- Front or rear wall of the moving middle stage in a robot's lifting column. It joins two side plates into a box.
- Datum: the stage's lower end, z = 0, on its centreline. The stage is 117 mm wide and 660 mm long.
- Each side plate has six M3 threads in its edge, 52.5 mm from the centreline, at 119 mm pitch from z = 35 up. The edges lie 72.7 mm from the column's axis.
- A floor plate and a cap are screwed across the side plates' ends, at z = 0 and 660, and must bear on them.
- The stage slides through a frame whose opening begins 76 mm from the column's axis, so nothing may stand out that far.
- The plates' distance apart sets the play of the rails, and this wall must fix it.
- Load: 280 N m of twist about the column when both arms swing hard.
- Volume: 200 a year.

A flat sheet is enough, because twist loads this wall only in shear. With about 16,900 mm² enclosed, 280 N m gives 280,000 / (2 × 16,900) = 8.3 N/mm round the box, so about 1 kN on each screw at 119 mm pitch. The countersink is 1.66 mm deep and half of that doesn't count, so 1.45 mm of the 2.28 mm sheet bears. That is 230 MPa under an M3, and 5052-H32 bears about 430, twice its tensile strength.

The outline is cut by laser, half a millimetre short at each end so that it never holds the end pieces off the side plates.

The twelve screw holes are drilled and countersunk in a jig instead. A countersunk head centres itself, so the holes' spacing sets the stage's width, and a laser-cut hole would leave that to chance. The heads also lie flush. The outer face is at 75 mm, only 1 mm from the frame, and a raised head would strike it.

CAD program (build123d, mm):

```python
"""Middle web, drawn flat: x runs across, y up the column, and the outer face is z = 0. The stage's lower end lies at y = 185.35."""

import math
from types import SimpleNamespace as Sizes
from build123d import *

GAUGE_13 = 2.28
PLATE_6 = 6.35
PLATE_8 = 7.94
PLATE_10 = 9.53
PLATE_16 = 15.88
CLEARANCE = {3: 3.4, 4: 4.5, 5: 5.5, 6: 6.6}
COUNTERSINK = 6.72  # ISO 10642 M3
FLOOR_LOW = 72
FLOOR_TOP = FLOOR_LOW + PLATE_8
SPACER_LONG = 50
MODULE_LOW = FLOOR_TOP + SPACER_LONG
STROKE = 300
BUFFER_H = 30
FOOT_TOP = MODULE_LOW + PLATE_16
STAGE_LOW = FOOT_TOP + BUFFER_H
RING_LOW = STAGE_LOW + PLATE_10 + BUFFER_H
RAIL = Sizes(long=600, wide=15, high=10, pitch=40, stack=16, car_long=58.8, car_wide=32, car_holes=25, car_span=229)
SIDE_DEEP = 12
WEB_END = 30
WEB_ROWS = 6
OUTER = Sizes(x=80, y=82, land=5.5, low=FOOT_TOP, top=845, cars=(536, 536 + RAIL.car_span), rail=None, stop=(48, STAGE_LOW + PLATE_10 + STROKE))
MIDDLE = Sizes(x=58.5, y=75, land=5.5, low=STAGE_LOW + PLATE_10, top=OUTER.top, cars=(566, 566 + RAIL.car_span), rail=498,
               stop=(-48, RING_LOW + PLATE_6 + STROKE))


def sin(angle):
    return math.sin(math.radians(angle))


def tan(angle):
    return math.tan(math.radians(angle))


def closed(turns):
    """A sketch of corners (one point) and arcs (three points), joined by straight lines."""
    edges = []
    for turn, following in zip(turns, turns[1:] + turns[:1]):
        if len(turn) > 1:
            edges.append(Edge.make_three_point_arc(*turn))
        if (Vector(turn[-1]) - Vector(following[0])).length > 1e-6:
            edges.append(Edge.make_line(turn[-1], following[0]))
    face = Face(Wire(edges))
    return Sketch([face if face.normal_at().Z > 0 else -face])


def outline(*points):
    """A closed outline through corners (x, y) or (x, y, radius)."""
    turns = []
    for before, here, after in zip(points[-1:] + points[:-1], points, points[1:] + points[:1]):
        at, r = Vector(here[:2]), here[2] if len(here) > 2 else 0
        u, v = (Vector(before[:2]) - at).normalized(), (Vector(after[:2]) - at).normalized()
        half = u.get_angle(v) / 2
        turns.append([at + u * r / tan(half), at + (u + v).normalized() * (r / sin(half) - r), at + v * r / tan(half)] if r else [at])
    return closed(turns)


def rect(x0, x1, y0, y1, r=0):
    (x0, x1), (y0, y1) = sorted((x0, x1)), sorted((y0, y1))
    return outline((x0, y0, r), (x1, y0, r), (x1, y1, r), (x0, y1, r))


def pad(sketch, start, end, on=Plane.XY, mode=Mode.ADD):
    extrude(on.offset(start) * sketch, end - start, dir=on.z_dir, mode=mode)


def web_screws(tube):
    pitch = (tube.top - tube.low - 2 * WEB_END) // (WEB_ROWS - 1)
    return [(way * (tube.x - SIDE_DEEP / 2), tube.top - WEB_END - k * pitch) for way in (1, -1) for k in range(WEB_ROWS)]


tube = MIDDLE

with BuildPart() as web:
    pad(rect(-tube.x, tube.x, tube.low + 0.5, tube.top - 0.5, 1), -GAUGE_13, 0)
    with Locations(*web_screws(tube)):
        CounterSinkHole(CLEARANCE[3] / 2, COUNTERSINK / 2, counter_sink_angle=90)

result = web.part
```
